- Closes the end of a robot-arm joint over its circuit board, against dew and splashes.
- Datum: a point on the joint's axis; heights along the axis, angles from the side where the rim is highest.
- The housing's barrel is 118 mm outside and 110 inside, and a bead makes its rim 119.6 mm outside. The rim is tilted 12° and crosses the axis at 48 mm. A flat rubber ring, 1 mm thick, lies on it and wants a fifth of squeeze.
- Three pillars with M3 threads end at 56 mm, on a 41.5 mm radius, at 30°, 150° and 270°.
- Motor leads arch up to 63 mm at 240° and to 70 mm at 300°, both on a 32 mm radius.
- Wires run down inside the rim at 0°, in a strip 10 mm wide.
- Only hand knocks. It is opened for service. 30 a year.

The crown is tilted 12° like the rim, so the cap is equally deep all round and rises with the leads. It crosses the axis at 72 mm.

With 30 a year a mould does not pay, and a tilted shell with inner posts is awkward to mill. It is sintered in PA12, with 2.5 mm walls and an 11 mm rounded edge that sheds knocks.

Three 9 mm posts stand on the pillars, with shims between. They stop the cap 0.8 mm above the rim, so the 1 mm ring is squeezed by a fifth. But sintering holds only about 0.3 mm: with posts that reached the pillars at 56 mm, the gap could be anything from 0.5 to 1.1 mm, and at the wide end the ring would not even touch. So the posts end at 56.3 mm. Without shims the gap is then 0.2 to 0.8 mm, never too wide, and no foot needs cutting. Before the ring goes in, screw each cap down on its own joint and try the gap with feelers; lay 3 x 6 mm shim washers on the pillars, 0.3 mm as a rule and up to 0.6, until it is 0.7 to 0.9 mm all round. A cap too warped for that is refused. A smear of non-setting sealant keeps the shims from dropping on the board when the cap is opened.

The M3 heads sit on 2.7 mm floors at the bottom of 6.4 mm wells. Tighten them to 0.3 N m and no more: that is 500 N on the 16 mm² under a head, about 30 MPa, and the plastic gives way at about 45. The wells are open at the crown, and past bare heads water would creep through the 3.4 mm holes down to the board. So each head gets a dab of non-setting sealant under it whenever the cap goes on.

A thin lip reaches 3 mm into the housing and guides the cap on with 0.8 mm of play a side; the screws, with 0.2 mm a side in their holes, centre it. The lip is cut away over 10 mm at the high side for the wires. The crown has a shallow round field, 59 mm across, which leaves 1.8 mm of wall.

The part in build123d (millimetres):

```python
"""Cap large."""

from math import cos, radians, sin, tan
from build123d import *

CLEAR = {2.5: 2.9, 3: 3.4, 4: 4.5, 5: 5.5, 6: 6.6, 8: 9, 10: 11, 12: 12.2, 16: 16.5}
LEAD = 0.5  # lead-in chamfer
BOARD_T = 1.6
SHOULDER_OFFSET = 140.5
WRIST_OFFSET = 102.5
SLANT = 12
CAP_WALL = 2.5
CAP_GAP = 0.8
CAP_SHIM = 0.3  # the usual shim between a post and its pillar
PLATE_T = 3
BOARD_PILLARS = (90, 210, 330)
CAP_PILLARS = (30, 150, 270)
SEAL_WEB = 1  # the shoulder between a motor's shaft seal and its front bearing
FRICTION_T = 1
TUBE_SEAL_T = 3
ENCODER_RING_T = 3.5


class Large:
    """Joints 1 to 3. z runs from the output to the cap. The housing's side branch points along x, where the rim is highest."""
    tag, radius, bore, rim, crown, cap_round = "large", 59, 55, 48, 72, 11
    out, branch, branch_r, blend = -74, SHOULDER_OFFSET - 74, 55, 4.5
    flange_r, flange_t, disc, groove, groove_r = 55, 12, 4, 3.6, 44
    bolt, bolts, bolt_r, bolt_length, keyhole = 4, 12, 49, 12, 9
    pilot_r, pilot_h, lock_z, lock_length, rib, boss_r = 15, 9, 4.5, 45, 4.5, 5
    reducer, spline_r, spline_t, recess, flex_r, race_r, race_t, hat_t = 25, 42.5, 10, 2, 31, 45, 24, 3  # size 25 strain-wave unit
    fixed_r, fixed_screws, fixed_length, moving_r, moving_screws, moving_length = 51, 12, 40, 38.5, 16, 25
    can_r, can_flange, can_end, shoulder_t, pillar_r = 45, 5, 23, 12, 41.5
    nose, nose_r = 9.5, 24  # the can's nose carries the shaft seal and the front bearing inside the flexspline
    bearing, bearing_name, seal, tube_bearing = (25, 37, 7), "6805", (25, 32, 4), (15, 21, 4)
    stator_r, gap_r, rotor_bore_r, stack, winding = 38, 24, 15, (-18, 15), 5
    shaft_bore, tube, flat = 18, (16, 13), 0.8
    rear_bearing_z, preload, preload_n = 16, (30, 36.8, 2 * 0.4), 240  # nested wave springs: bore, outside, thickness of all turns; force as fitted
    star_z, clutch, clutch_h, clutch_n, spacer_t = 31.5, (26, 34, 0.8), 2.5, 270, 1.5  # at a friction of 0.25 the star slips at 2 N m, the joint's peak
    star_r, star_root, star_t, pin, solenoid, ears, pull = 24, 21.5, 3, 5, (22, 14), (-30, 10), (2.5, 5)
    ring_r, board_r, board_pillar, cap_pillar, lead_r, gasket_r = (22, 13), 50, 20, 30, 32, 56.3
    plugs = {"power in": (0, 22), "bus in": (-14, -17), "power out": (28, 7), "bus out": (28, -9), "wrist in": (-20, 14), "brake": (-38, 0)}
    plug_pitch, plug_height = {"power": 11, "bus": 2, "wrist": 3.5, "motor": 7.92}, {"power": 8.5, "bus": 6, "wrist": 7, "motor": 11, "brake": 4.2}
    lead_d, lead_hole, phase_d, lead_rise = 4.5, 6, 2.1, 21
    rated, peak, speed, watts = 140, 200, 150, 500
    grams = {"outer": 480, "inner": 340, "spline": 250, "flex": 100, "wave": 130, "stator": 760, "rotor": 250, "solenoid": 28}


class Small:
    """Joints 4 to 6, laid out like the large ones."""
    tag, radius, bore, rim, crown, cap_round = "small", 39, 35, 35, 57, 8
    out, branch, branch_r, blend = -51, WRIST_OFFSET - 51, 37.5, 4
    flange_r, flange_t, disc, groove, groove_r = 37, 8, 2.5, 2.8, 28
    bolt, bolts, bolt_r, bolt_length, keyhole = 3, 10, 32, 10, 7
    pilot_r, pilot_h, lock_z, lock_length, rib, boss_r = 11, 7, 3.8, 30, 4, 4
    reducer, spline_r, spline_t, recess, flex_r, race_r, race_t, hat_t = 14, 25, 6.5, 1.5, 18, 27, 15.5, 2.5  # size 14 strain-wave unit
    fixed_r, fixed_screws, fixed_length, moving_r, moving_screws, moving_length = 32, 8, 25, 22, 8, 16
    can_r, can_flange, can_end, shoulder_t, pillar_r = 29, 3.5, 13, 8, 25.75
    nose = 0  # the shaft seal and the front bearing lie in the can's floor
    bearing, bearing_name, seal, tube_bearing = (15, 24, 5), "6802", (15, 21, 3), (8, 12, 3.5)
    stator_r, gap_r, rotor_bore_r, stack, winding = 22.5, 13.5, 9, (-5, 7), 3
    shaft_bore, tube, flat = 9.5, (8.5, 6), 0.5
    rear_bearing_z, preload, preload_n = 8.5, (20.5, 23.8, 4 * 0.2), 80
    star_z, clutch, clutch_h, clutch_n, spacer_t = 19.5, (15.5, 21, 0.4), 1.2, 75, 1  # the star slips at 0.34 N m
    star_r, star_root, star_t, pin, solenoid, ears, pull = 15, 13, 2, 3, (14, 9), (-19, 7.5), (1, 1.5)
    ring_r, board_r, board_pillar, cap_pillar, lead_r, gasket_r = (14, 7.5), 31.5, 15, 25, 20, 36
    plugs = {"power in": (0, 13.5), "bus in": (-8, -11), "power out": (17, 4.5), "bus out": (18, -4.5), "brake": (-21, 0)}
    plug_pitch, plug_height = {"power": 3.5, "bus": 2, "motor": 5}, {"power": 7, "bus": 6, "motor": 7, "brake": 4.2}
    lead_d, lead_hole, phase_d, lead_rise = 2.5, 4, 1.2, 15.5
    rated, peak, speed, watts = 14, 35, 180, 100
    grams = {"outer": 160, "inner": 100, "spline": 45, "flex": 35, "wave": 45, "stator": 95, "rotor": 25, "solenoid": 8}


for j in (Large, Small):  # the stack along a joint's axis
    j.back = j.out + j.flange_t
    j.front = j.back + 0.5
    j.band = j.disc + j.groove + 0.4
    j.spline_z = j.back - j.recess
    j.race_z = j.spline_z + j.spline_t
    j.hat_z = j.race_z + j.race_t
    j.can_z = j.hat_z + j.hat_t
    j.shoulder_z = j.can_z + j.can_flange
    j.nose_z = j.can_z - j.nose
    j.seal_z = j.nose_z + LEAD
    j.bearing_z = j.seal_z + j.seal[2] + SEAL_WEB
    j.plate_z = j.can_end + PLATE_T
    j.spacer_z = j.rear_bearing_z + j.bearing[2]
    j.clutch_z = j.star_z - FRICTION_T - j.clutch_h
    j.ring_z = j.star_z + j.star_t + FRICTION_T
    j.shaft_end = j.ring_z + ENCODER_RING_T
    j.tube_seal_z = j.shaft_end - j.tube_bearing[2] - TUBE_SEAL_T - 0.5
    j.board_z = j.plate_z + j.board_pillar
    j.tube_end = j.board_z + BOARD_T + 1
    j.wave_seat_r, j.star_seat_r = j.bearing[0] / 2 - 0.5, j.bearing[0] / 2 - 0.05
    j.wave_z = j.spline_z + 1
    j.pin_stroke = j.star_r - j.star_root
    j.thread = j.bolt_length - j.disc + 1.2
    j.socket = Plane((j.branch, 0, 0), x_dir=(0, 1, 0), z_dir=(1, 0, 0))
UP, DOWN = (Align.CENTER, Align.CENTER, Align.MIN), (Align.CENTER, Align.CENTER, Align.MAX)


def polar(r, angle):
    return r * cos(radians(angle)), r * sin(radians(angle))


def level(z):
    return Plane.XY.offset(z)


def drill(face, spots, d, depth):
    """Holes down from a face."""
    with Locations(*[face.location * Pos(x, y) for x, y in spots]):
        Cylinder(d / 2, depth, align=DOWN, mode=Mode.SUBTRACT)


def boss(face, spots, d, height):
    """Round bosses up from a face."""
    with Locations(*[face.location * Pos(x, y) for x, y in spots]):
        Cylinder(d / 2, height, align=UP)


def block(x, y, z, mode=Mode.ADD):
    """A box between two values on each axis."""
    with Locations((sum(x) / 2, sum(y) / 2, sum(z) / 2)):
        Box(x[1] - x[0], y[1] - y[0], z[1] - z[0], mode=mode)


def span(size, middle=0):
    return middle - size / 2, middle + size / 2


def slanted(z, slant=SLANT):
    """The plane of a housing's rim or a cap's crown, high at the branch."""
    return Plane((0, 0, z), x_dir=(cos(radians(slant)), 0, sin(radians(slant))), z_dir=(-sin(radians(slant)), 0, cos(radians(slant))))


def pillar_spots(j, angles=BOARD_PILLARS + CAP_PILLARS):
    return [polar(j.pillar_r, angle) for angle in angles]


def slanted_disc(radius, z0, z1, edge=0):
    """A length of the barrel between two slanted planes, its upper edge rounded."""
    with BuildPart() as part:
        Cylinder(radius, 4 * z1)
        split(bisect_by=slanted(z0), keep=Keep.TOP)
        split(bisect_by=slanted(z1), keep=Keep.BOTTOM)
        if edge:
            fillet(part.faces().sort_by(Axis.Z)[-1].edges(), edge)
    return part.part


j = Large

seat, spots, base = j.plate_z + j.cap_pillar, pillar_spots(j, CAP_PILLARS), j.rim + CAP_GAP
with BuildPart() as posts:
    boss(level(seat + CAP_SHIM), spots, 9, j.crown)  # short of the pillars, so that shims alone set the gap
    add(slanted_disc(j.radius - 1, j.rim - 10, j.crown - 1, j.cap_round - 1), mode=Mode.INTERSECT)
with BuildPart() as part:
    add(slanted_disc(j.radius, base, j.crown, j.cap_round))
    add(slanted_disc(j.radius - CAP_WALL, base + 2, j.crown - CAP_WALL, j.cap_round - CAP_WALL), mode=Mode.SUBTRACT)
    add(slanted_disc(j.bore - 0.8, j.rim - 3, base + 1.5))  # the lip that guides it on
    add(slanted_disc(j.bore - 2.4, j.rim - 4, base + 3), mode=Mode.SUBTRACT)
    block((j.can_r, j.bore + 0.5), span(10), (j.rim, base + j.radius * tan(radians(SLANT)) + 3), Mode.SUBTRACT)  # way for the wires
    add(posts.part)
    drill(slanted(j.crown + 1), [(0, 0)], j.radius, 1.6)  # round field in the crown
    drill(level(seat + 3), spots, CLEAR[3], 3)
    drill(level(2 * j.crown), spots, 6.4, 2 * j.crown - seat - 3)  # wells; each head is bedded in non-setting sealant

result = part.part
```
